This part fixes a landing leg under the floor of a spraying drone, and one design should serve all four corners, 4,000 a year. The leg is an 18 mm aluminium tube leaning outboard by 20°; from the point where its axis meets the floor, the floor has M3 threads 21 mm inboard and 3 mm outboard, each 16.5 mm to the front and to the rear. A hard, level landing pushes up with 181 N at the foot, 400 mm below the floor and 146 mm outboard. Bent legs are changed in muddy fields with a hex key, without taking this part off.

The leg must come out with one tool, so the socket is a split sleeve with two M3 pinch screws, moulded in PA6-GF30. It is parted on its middle plane, and the same piece fits every corner.

The sleeve has 3 mm walls and holds the leg over 44 mm. Its bore is moulded undersize and drilled to 18 mm, so the clamp closes evenly. The slit stops 14 mm below the floor. Above that the sleeve is a closed ring and carries the landing moment: 181 N × 146 mm / 928 mm³ = 28 MPa.

The flange is about 4 mm thick and 35 x 42 mm. Landing tips it about its outboard edge, so the two inboard screws, 30 mm away, pull with about 400 N each. A 3 mm web with four openings runs from the flange's inboard side down to the sleeve, where that pull enters. How well the floor's threads hold needs a pull test.

The model, in CadQuery:

```python
"""Leg socket. The leg runs along z and meets the body's floor at the origin."""

import math
import cadquery as cq

ARM_Z = 468
DRAFT = 1
RIB_DRAFT = 0.6
M3_CLEAR = 3.4
M3_SEAT = 4
BODY_BOTTOM = -48
PINCH_HALF, PINCH_SLIT, PINCH_REACH, PINCH_WALL = 5, 2, 3.5, 3
SKID_X = 258
SKID_Z = 20
LEG_SPLAY = 20
LEG_D = 18
LEG_TO = 418
SOCKET_L, SOCKET_PINCH, SOCKET_FLANGE = 52, (-44, -30), 4
SOCKET_SCREWS = [(x, s * 16.5) for x in (-21, 3) for s in (1, -1)]


def tan(angle):
    return math.tan(math.radians(angle))


def inset(points, by):
    """The polygon with its edges moved inward."""
    edges = list(zip(points, points[1:] + points[:1]))
    hand = math.copysign(1, sum(a[0] * b[1] - a[1] * b[0] for a, b in edges))
    lines = []
    for a, b in edges:
        nx, ny = hand * (a[1] - b[1]) / math.dist(a, b), hand * (b[0] - a[0]) / math.dist(a, b)
        lines.append((nx, ny, nx * a[0] + ny * a[1] + by))
    return [((c * e - b * f) / (a * e - b * d), (a * f - c * d) / (a * e - b * d)) for (a, b, c), (d, e, f) in zip(lines[-1:] + lines, lines)]


def turned(profile):
    """Revolves a profile of (radius, height) about z."""
    return cq.Workplane("XZ").polyline(profile).close().revolve(360, (0, 0, 0), (0, 1, 0))


LEG_TOP_X = SKID_X - (ARM_Z + BODY_BOTTOM - SKID_Z) * tan(LEG_SPLAY)
LEG_TOP = math.hypot(SKID_X - LEG_TOP_X, ARM_Z + BODY_BOTTOM - SKID_Z)
PINCH_X = LEG_D / 2 + PINCH_WALL + PINCH_REACH
tip = LEG_TO - LEG_TOP

# flange and rib, drawn square to the body's floor
flange = (
    cq.Workplane("XZ")
    .center(-8.5, (3 - SOCKET_FLANGE - 0.15) / 2)
    .rect(35, 3 + SOCKET_FLANGE + 0.15)
    .extrude(21, both=True, taper=RIB_DRAFT)
)
rib = cq.Workplane("XZ").polyline([(-25, -3), (-8, -3), (7, -50)]).close().extrude(1.5, both=True)
flange = flange.union(rib)
for k in range(4):  # lattice
    x, z = -18.3 + 4.1 * k, -7.5 - 6 * k
    middle = [(x, z), (x + 7.6 - 1.7 * k, z), (x + 9.1 - 1.7 * k, z - 4), (x + 2.7, z - 4)]
    outer = inset(middle, -1.6 * tan(DRAFT))
    window = (
        cq.Workplane("XZ", origin=(0, 1.6, 0))
        .polyline(outer).close()
        .workplane(offset=1.6)
        .polyline(middle).close()
        .workplane(offset=1.6)
        .polyline(outer).close()
        .loft(ruled=True)
    )
    flange = flange.cut(window)
flange = flange.cut(
    cq.Workplane("XY").pushPoints(SOCKET_SCREWS).circle(M3_CLEAR / 2).extrude(SOCKET_FLANGE + 1, both=True)
)

# clamp sleeve, with a pair of ears at each screw
socket = (
    cq.Workplane("XY", origin=(0, 0, -SOCKET_L))
    .circle(LEG_D / 2 + PINCH_WALL)
    .extrude(SOCKET_L + 5)
    .intersect(
        cq.Workplane("XZ")
        .center(0, (5 - SOCKET_L) / 2)
        .rect(2 * LEG_D, SOCKET_L + 5)
        .extrude(LEG_D, both=True, taper=DRAFT)
    )
)
ear_from, ear_to = LEG_D / 2 - 3, PINCH_X + 4.5
ear = cq.Sketch().rect(ear_to - ear_from, 9).vertices().fillet(4)
for z in SOCKET_PINCH:
    socket = socket.union(
        cq.Workplane("XZ", origin=((ear_from + ear_to) / 2, 0, z))
        .placeSketch(ear)
        .extrude(PINCH_HALF, both=True, taper=DRAFT)
    )

# joined, and trimmed flush with the body's floor
above = cq.Workplane("XY").box(120, 120, 60, centered=(True, True, False))
socket = socket.union(flange.rotate((0, 0, 0), (0, 1, 0), LEG_SPLAY))
socket = socket.cut(above.rotate((0, 0, 0), (0, 1, 0), LEG_SPLAY))

# drilled bore with its lead-in and the drill's point
bore = turned([
    (0, -SOCKET_L),
    (LEG_D / 2 + 0.6, -SOCKET_L),
    (LEG_D / 2, -SOCKET_L + 0.6),
    (LEG_D / 2, tip),
    (0, tip + LEG_D / 2 / tan(59)),
])
# the hole above the leg widens as it goes
r = (LEG_D - 5) / 2
passage = turned([(0, tip), (r, tip), (r + 16 * tan(DRAFT), tip + 16), (0, tip + 16)])
socket = socket.cut(bore).cut(passage)

# slit, and for each screw a clear hole and an insert's seat
slit = (
    cq.Workplane("XY", origin=(0, 0, -SOCKET_L))
    .center((PINCH_X + 6) / 2, 0)
    .rect(PINCH_X + 6, PINCH_SLIT)
    .extrude(SOCKET_L - 14, taper=RIB_DRAFT)
)
screws = cq.Workplane("XZ").pushPoints([(PINCH_X, z) for z in SOCKET_PINCH])
socket = (
    socket.cut(slit)
    .cut(screws.circle(M3_CLEAR / 2).extrude(-PINCH_HALF))
    .cut(
        cq.Workplane("XZ")
        .pushPoints([(PINCH_X, z) for z in SOCKET_PINCH])
        .circle(M3_SEAT / 2)
        .extrude(PINCH_HALF)
    )
)

result = socket
```
